A trailer jack's foot has to come off by hand. This pin holds it on the leg; make provision for 20,000 a year.

Measure along the pin from the socket's outer wall, where it enters. The socket is 50.8 mm across, and socket and leg both have 10 mm cross holes. A bail of 2.2 mm spring wire pivots in the pin's head, 4.6 mm outside the datum, its two ends entering from opposite sides. The bail's loop hooks over the pin's tip and takes up the first 8.5 mm beyond the far wall.

The leg stands on the foot itself, so the pin carries only the hanging foot, about 0.5 kg, plus jolts on the road. It is exposed to mud, salt and spray.

Five newtons and some jolts ask for little strength, so handling and cost decide. Cold heading in C10C wire makes shank and head without waste; zinc plating follows.

The shank is 9.5 mm, 0.5 mm loose in the holes, so it still goes in when dirty. Its length of 63 mm leaves 12.2 mm beyond the far wall, enough for the bail's 8.5 mm. The last 2 mm taper to 8.1 mm to find the second hole.

The head is 15 mm across, which can't pass the 10 mm hole and is only 1.6 times the wire's diameter, which C10C takes without cracking. It is 10 mm long, so the 2.5 mm hole for the bail, 4.6 mm from the shoulder, has metal on both sides. The edges are rounded for fingers. The head takes 25 mm of wire, or 2.6 diameters; one blow gathers only about 2.3 without buckling, so it is headed in two.

CAD program (FreeCAD, mm):

```python
"""Lock pin."""

import FreeCAD as App
import Part
from FreeCAD import Vector

OUTER_D = 50.8
LOCK_D = 9.5
LOCK_L = 63
LOCK_HEAD_D = 15
LOCK_HEAD_L = 10
BAIL_X = 30
BAIL_HOLE = 2.5

BAIL_AT = BAIL_X - OUTER_D / 2

head = Part.makeCylinder(LOCK_HEAD_D / 2, LOCK_HEAD_L, Vector(0, 0, -LOCK_HEAD_L))
bottom = [e for e in head.Edges if e.BoundBox.ZMax < -LOCK_HEAD_L + 0.1]
head = head.makeFillet(0.8, bottom)
top = [e for e in head.Edges if e.BoundBox.ZMin > -0.1]
head = head.makeFillet(0.5, top)

shank = Part.makeCylinder(LOCK_D / 2, LOCK_L - 2)
tip = Part.makeCone(LOCK_D / 2, LOCK_D / 2 - 0.7, 2, Vector(0, 0, LOCK_L - 2))
part = head.multiFuse([shank, tip]).removeSplitter()

# fillet where the shank meets the head
root = [
    e for e in part.Edges
    if e.BoundBox.ZMin > -0.1
    and e.BoundBox.ZMax < 0.1
    and e.BoundBox.XMax < LOCK_D / 2 + 0.1
]
part = part.makeFillet(0.25, root)

cross_hole = Part.makeCylinder(
    BAIL_HOLE / 2,
    2 * LOCK_HEAD_D,
    Vector(-LOCK_HEAD_D, 0, -BAIL_AT),
    Vector(1, 0, 0),
)

result = part.cut(cross_hole)
Part.show(result)
```
